- Purpose: a finger reaches a slide switch through an opening in a vehicle's rear wall. This part must keep it off the circuit board behind.
- Datum: middle of the opening, on the wall's inner face; x points out, y across, z up.
- Opening: 22 x 16 mm, corner radius 3 mm. The wall is lowered into place from above, after this part is fitted.
- Board: top face at z = -2.2, edge at x = -4.5. Beyond y = -13.5 an ear reaches out to x = -1.5. An M3 screw holds the board at (-5.5, -17.5).
- Switch: front face at x = -4.5, y ±4.3. Its lever ends at x = -0.5, is 1.5 mm high about z = 0, and sweeps y ±2.
- The fingertip moves the lever 2 mm with about 2 N.
- Surroundings: dew and wiping with 70% ethanol.
- 150 pieces a year.

Between the switch's face and the wall there are only 4.5 mm, and the lever must still stand free for a fingertip. I use a shallow dish with a 1 mm floor, set 0.2 mm in front of the switch. That leaves 2.8 mm of lever above the floor; a 2 mm floor would leave 1.8 mm.

The dish is as wide and high inside as the opening, 22 x 16 mm. Its 2 mm rim therefore overlaps the wall all round from behind, and stops 0.7 mm short of it so that the wall can be lowered past.

The lever's slot is 4.8 x 2.1 mm, which gives 0.4 mm at each end of the travel and 0.3 mm above and below. It keeps a finger out but is no seal.

A 2 mm tab lies on the board and is held by the board's own screw, so no further fixing point is needed.

Dish, slot and sideways tab come in one piece from powder-printed PA12, without a mould for 150 a year. It is tumbled afterwards.

The model, in build123d:

```python
"""Switch guard.

x = 0 is the back of the dish, which lies at x = -4.3 from the brief's datum; y and z are the brief's.
GUARD_X, SWITCH_Y and BOARD_HOLES are measured from the vehicle's middle.
"""

from build123d import *

PORT_R = 3
SWITCH_Y = -8
SWITCH_MID = 2.2
SWITCH_TRAVEL = 2
FINGER_W = 22
FINGER_H = 16
M3_CLEAR = 3.4
PRINT_T = 2
BOARD_HOLES = [(-12, -17), (22, -31), (44, -22), (85.5, -25.5)]
GUARD_X, GUARD_DEPTH, GUARD_FLOOR, GUARD_TAB = 86.7, 3.6, 1, (8.6, 14)

screw = (BOARD_HOLES[-1][0] - GUARD_X, BOARD_HOLES[-1][1] - SWITCH_Y)
with BuildPart() as guard:
    with BuildSketch(Plane.YZ):
        RectangleRounded(FINGER_W + 2 * PRINT_T, FINGER_H + 2 * PRINT_T, PORT_R + PRINT_T)
    extrude(amount=GUARD_DEPTH)
    with Locations((GUARD_DEPTH, screw[1] - 4, -SWITCH_MID)):
        Box(*GUARD_TAB, PRINT_T, align=(Align.MAX, Align.MIN, Align.MIN))
    with BuildSketch(Plane.YZ.offset(GUARD_FLOOR)):
        RectangleRounded(FINGER_W, FINGER_H, PORT_R)
    extrude(amount=GUARD_DEPTH, mode=Mode.SUBTRACT)
    Box(2 * GUARD_DEPTH, SWITCH_TRAVEL + 2.8, 2.1, mode=Mode.SUBTRACT)  # way for the lever
    with Locations(screw):
        Hole(M3_CLEAR / 2)

result = guard.part
```
